- An arm on a 180 kg chamber door that reaches out to a vertical hinge pin.
- Datum, seen from above: x = 0 on the door's centreline, y = 0 on its seal face, with y negative toward the front.
- Pin: 20 mm, at x = 478, y = -100. Other lugs share its axis, so the holes must line up after welding.
- Door flange: front face at y = -25, right edge at x = 460. The door's curved skin has 550 mm radius about x = 0, y = 335.
- A spring's seat plate, spanning y = -172 to -52, is fixed against this part's inner end at x = 399.
- A thrust bearing 35 mm across may bear on one flat side.
- Loads: 1.8 kN along the pin, 1.1 kN across it.
- 304L door, cleaned after welding. 24 a year.

The pin lies 75 mm in front of the flange and 18 mm past its edge, so the arm must stand on the flange and overhang. It runs from x = 399, where the spring plate needs its end face, to x = 508. That leaves 20 mm of steel beside the hole and 18 mm in front.

Thickness follows from the door's weight. The foot on the flange is 44 mm long. With 25 mm of thickness, 1.8 kN at 75 mm gives 135 N·m over 4.6 cm³, or 29 MPa. The 1.1 kN across the pin adds 82 N·m over 8.1 cm³, or 10 MPa. The flat side also seats the 35 mm bearing fully.

The inner rear corner is cut to the 550 mm radius, so the part fits against the curved skin for welding.

It is a plasma-cut 304L blank, milled all over for flat sides and a true curve. The 20 mm hole is reamed after welding, in line with the other lugs.

The model, in build123d:

```python
"""Door lug."""

from build123d import *

ADD, CUT = Mode.ADD, Mode.SUBTRACT
CX = 572
FLANGE_T = 25
BOW_Y, BOW_R = 335, 550  # centre and outer radius of the bow
RIB_T = 25
FLOAT_X = 1050
HINGE_Y = -100
LUG_Y = -128
LUG_HALF = 30
HINGE_PIN = 20
SPRING_X = (971, 1076)


def mid(span):
    return (span[0] + span[1]) / 2


def size(span):
    return span[1] - span[0]


def lift(z):
    return Pos(0, 0, z)


def block(x, y, z, mode=ADD):
    """A box; each size is a span, or a width about the origin."""
    x, y, z = (s if isinstance(s, tuple) else (-s / 2, s / 2) for s in (x, y, z))
    with Locations((mid(x), mid(y), mid(z))):
        Box(size(x), size(y), size(z), mode=mode)


def rod(d, z0, z1, places=(Pos(),), mode=ADD):
    """A round boss from z0 to z1 at each place."""
    with Locations(*[place * lift((z0 + z1) / 2) for place in places]):
        Cylinder(d / 2, z1 - z0, mode=mode)


def bore(d, z0, z1, places=(Pos(),)):
    rod(d, z0, z1, places, CUT)


start = SPRING_X[0]

with BuildPart() as lug:
    block((start - CX, FLOAT_X + LUG_HALF - CX), (LUG_Y, -FLANGE_T), RIB_T)
    bore(2 * BOW_R, -RIB_T, RIB_T, [Pos(0, BOW_Y)])
    bore(HINGE_PIN, -RIB_T, RIB_T, [Pos(FLOAT_X - CX, HINGE_Y)])

result = lug.part
```
